- Rocks a toy robot's arm about 5° each way, once per walking cycle of 1.1 Hz.
- Datum: the shaft's axis; distances run outward from the robot's middle.
- Driving link: 3.2 mm eye, 2.4 mm thick, from 9.6 to 12.0, pinned 15 mm ahead of the axis.
- Torso, closing in two halves: a bearing rib from 15.1 to 16.4 and the flank, whose inner face is at about 32; both bored 10.2 mm.
- Assembly peg on the gearbox: 5.3 mm, tapering to 5.0, ending at 21. It carries the shaft until the torso closes. A bar across its root ends at 12.3; the shaft is pushed up to it.
- Shoulder block: its inner wall ends at 37.3 and is bored 10.3 mm, opened to 12.4 mm from 35.65 outward, where it grips a 10 × 1.5 O-ring at 36.6. It slips at about 0.15 N m.
- A child may pull the arm outward with 90 N.
- 200,000 a year, the same piece left and right; no lubrication.

Dry rocking in ABS holes suits acetal, and moulding makes shaft, crank and pin in one piece. The journal is 10 mm, 0.1 mm clear all round.

A 12 mm disc and a 12 mm collar stand on either side of the bearing rib and fix the shaft endways. A second collar, ending at 31.6, lies just inside the flank and backs up the thin rib on a hard pull. Its ring outside the 10.2 mm hole is 31 mm², so 90 N gives 2.9 MPa. At the outer end a 15 mm flange keeps the shoulder block on.

The link's load is limited by the O-ring: 150 N mm over 15 mm is 10 N. On the 3 mm crank pin, 1.6 mm from its root, that is 6 MPa.

A tapered bore, 5.6 mm at the mouth, slides over the assembly peg and cores out the thick middle. It stops 2 mm short of the outer face.

The model, in CadQuery:

```python
"""Shoulder shaft. Rocks in the torso, driven at its crank pin; the arm sits on its end by a friction ring, which slips all round before the link is overloaded."""

import math
import cadquery as cq

ROCKER_ARM = 15
SHAFT_D = 10
SHAFT_FLANGE_D = 15
SHAFT_COLLAR_D = 12
SHAFT_BORE = 5
THRUST_X = (30.2, 31.6)  # the collar that takes a pull on the arm into the flank
ROCKER_X = (12.4, 14.7)  # faces of the shaft's crank
BEARING_X = (15, 16.5)
SHAFT_FLANGE_X = 37.6
SHAFT_END = 40.8
ARM_LINK_X = 9.5
ARM_PIN_D = 3


def tan(angle):
    return math.tan(math.radians(angle))


def turned(profile, y=0):
    """A profile of (radius, x) revolved about the line along x at that y."""
    points = [(x, radius) for radius, x in profile]
    return cq.Workplane("XY", origin=(0, y, 0)).polyline(points).close().revolve(360, (0, 0), (1, 0))


def shaft_core(start=ROCKER_X[0] - 1):
    diameter = SHAFT_BORE + 0.6 + 2 * tan(1) * (ROCKER_X[0] - start)
    return cq.Workplane("YZ", origin=(start, 0, 0)).circle(diameter / 2).extrude(SHAFT_END - 2 - start, taper=1)


r, collar = SHAFT_D / 2, SHAFT_COLLAR_D / 2
profile = [(0, ROCKER_X[0]), (collar, ROCKER_X[0] + 0.15), (collar, ROCKER_X[1] - 0.05), (r, ROCKER_X[1]), (r, BEARING_X[1] + 0.3),
           (collar, BEARING_X[1] + 0.35), (collar, BEARING_X[1] + 1.7),
           (r, BEARING_X[1] + 1.8), (r, THRUST_X[0]), (collar, THRUST_X[0] + 0.1), (collar, THRUST_X[1] - 0.05), (r, THRUST_X[1]),
           (r, SHAFT_FLANGE_X), (SHAFT_FLANGE_D / 2, SHAFT_FLANGE_X + 0.1), (SHAFT_FLANGE_D / 2, SHAFT_END - 0.15), (0, SHAFT_END)]
crank = (
    cq.Workplane("XY")
    .moveTo(ROCKER_X[0] + 0.05, -ROCKER_ARM - 2.4)
    .rect(ROCKER_X[1] - ROCKER_X[0] - 0.15, ROCKER_ARM + 2.4 - 3, centered=False)
    .extrude(2.6, both=True, taper=1)
)
pin = turned([(0, ARM_LINK_X), (ARM_PIN_D / 2 - 0.3, ARM_LINK_X + 0.05), (ARM_PIN_D / 2, ARM_LINK_X + 0.35), (ARM_PIN_D / 2, ROCKER_X[0] + 1),
              (0, ROCKER_X[0] + 1)], -ROCKER_ARM)

result = turned(profile).union(crank).union(pin).cut(shaft_core())
```
